A folding corkscrew's handle is two flat cheeks with the tools between them. This is the cheek, fitted left and right: 400,000 a year. Datum: lever pivot at (0, 0), nose toward +X, spine toward +Y, in mm.

- A 3 mm pivot pin turns at (0, 0).
- Rivet spigots of 2.2 mm sit at (-27, 2.7), (-96.5, 3.5), (-55, 13) and (-18, 11.3).
- The worm pulls 200 N on each cheek at (-27, 2.7); the hand lifts each with 53 N at the tail, 103 mm from the pivot.
- The folded knife's edge runs through (-87, 7.6), (-76, 12.5) and (-57, 18.2) and must be hidden.
- The folded worm, 8.6 mm across, runs from (-49, -0.2) to (-90, -5.6) and must stay clear.
- The lever's back must stop against the nose when fully open, its end then at (6.1, 3.9).
- It meets wine, water and hands.

The cheek is flat and carries no handed feature, so one blank of stainless steel 304 serves both sides. It is pierced and blanked from 1.5 mm coil, then tumbled.

The spine is one arc that rises to 20 mm and covers the knife's edge. The lower edge arches up behind the worm's rivet to clear the folded coil, which leaves a cheek 10 to 12 mm deep. Its worst bending is across the rivet hole at (-55, 13): about 53 N x 48 mm on the 22.5 mm³ that the hole leaves, or 113 MPa, well within soft 304.

Round the worm's rivet the cheek drops into a lobe, so more than 3 mm of steel lies below that hole. Every hole keeps more than 2.3 mm to the edge, enough for clean piercing in this thickness. The pivot hole is 3.1 mm so that the pin turns; the others are 2.25 mm, snug on the spigots. The nose's front edge is the lever's open stop.

The model, in CadQuery:

```python
"""Side plate."""

import cadquery as cq

PLATE_T = 1.5
SPINE = [(6.2, 5.3), (-49, 20), (-100.6, 6.6)]
TAIL = (-103, 1.2)
BELLY = [(-96.6, -2.2), (-80, 4.5), (-69, 7.9), (-57, 9.4), (-44, 8.3), (-32, 6.5)]
LOBE, LOBE_R, LOBE_ROOT_R = (-32, -1.1), 3.5, 2.5
NOSE = [(0, -5.6), (4.2, -3.6), (5.9, 0.8)]
WORM_AT = (-27, 2.7)
KNIFE_AT = (-96.5, 3.5)
SPRING_PINS = [(-55, 13), (-18, 11.3)]
HANDLE_RIVETS = [WORM_AT, KNIFE_AT, *SPRING_PINS]
HANDLE_RIVET = (3, 2.2, 4, 1.1, 0.7, 0.3)
LEVER_RIVET = (3, 2.2, 4.4, 1.2, 0.1, 0.7)
RUNNING = 0.1
SNUG = 0.05
PLATE_HOLE = HANDLE_RIVET[1] + SNUG
LEVER_HOLE = LEVER_RIVET[0] + RUNNING


def corner(point):
    return cq.selectors.NearestToPointSelector((*point, 0))


def belly_and_root(belly, root_r):
    """The belly spline, cut where the root arc touches it, and the arc's three points."""
    curve = cq.Edge.makeSpline([cq.Vector(*p) for p in belly])
    centre_x = LOBE[0] - root_r
    low, high = curve.paramAt(0.9), curve.paramAt(1)
    for _ in range(60):
        u = (low + high) / 2
        touch = curve.positionAt(u, mode="parameter")
        along = curve.tangentAt(u, mode="parameter")
        if touch.x + root_r * along.y < centre_x:
            low = u
        else:
            high = u
    centre = touch + cq.Vector(along.y, -along.x, 0) * root_r
    middle = centre + cq.Vector(1 - along.y, along.x, 0).normalized() * root_r
    arc = [(touch.x, touch.y), (middle.x, middle.y), (LOBE[0], centre.y)]
    return curve.trim(0, u), arc


def handle_outline(belly, root_r):
    belly_edge, root = belly_and_root(belly, root_r)
    return (
        cq.Sketch()
        .arc(*SPINE)
        .arc(SPINE[-1], TAIL, belly[0])
        .edge(belly_edge)
        .arc(*root)
        .segment(root[-1], LOBE)
        .segment(LOBE, NOSE[0])
        .arc(*NOSE)
        .segment(NOSE[-1], SPINE[0])
        .assemble()
        .vertices(corner(LOBE))
        .fillet(LOBE_R)
        .reset()
    )


def plate_blank():
    return (
        handle_outline(BELLY, LOBE_ROOT_R)
        .circle(LEVER_HOLE / 2, mode="s")
        .reset()
        .push(HANDLE_RIVETS)
        .circle(PLATE_HOLE / 2, mode="s")
        .reset()
    )


result = (
    cq.Workplane("XY")
    .placeSketch(plate_blank())
    .extrude(PLATE_T / 2, both=True)
    .edges("|Z")
    .edges(corner(SPINE[0]))
    .fillet(PLATE_T / 2)
)
```
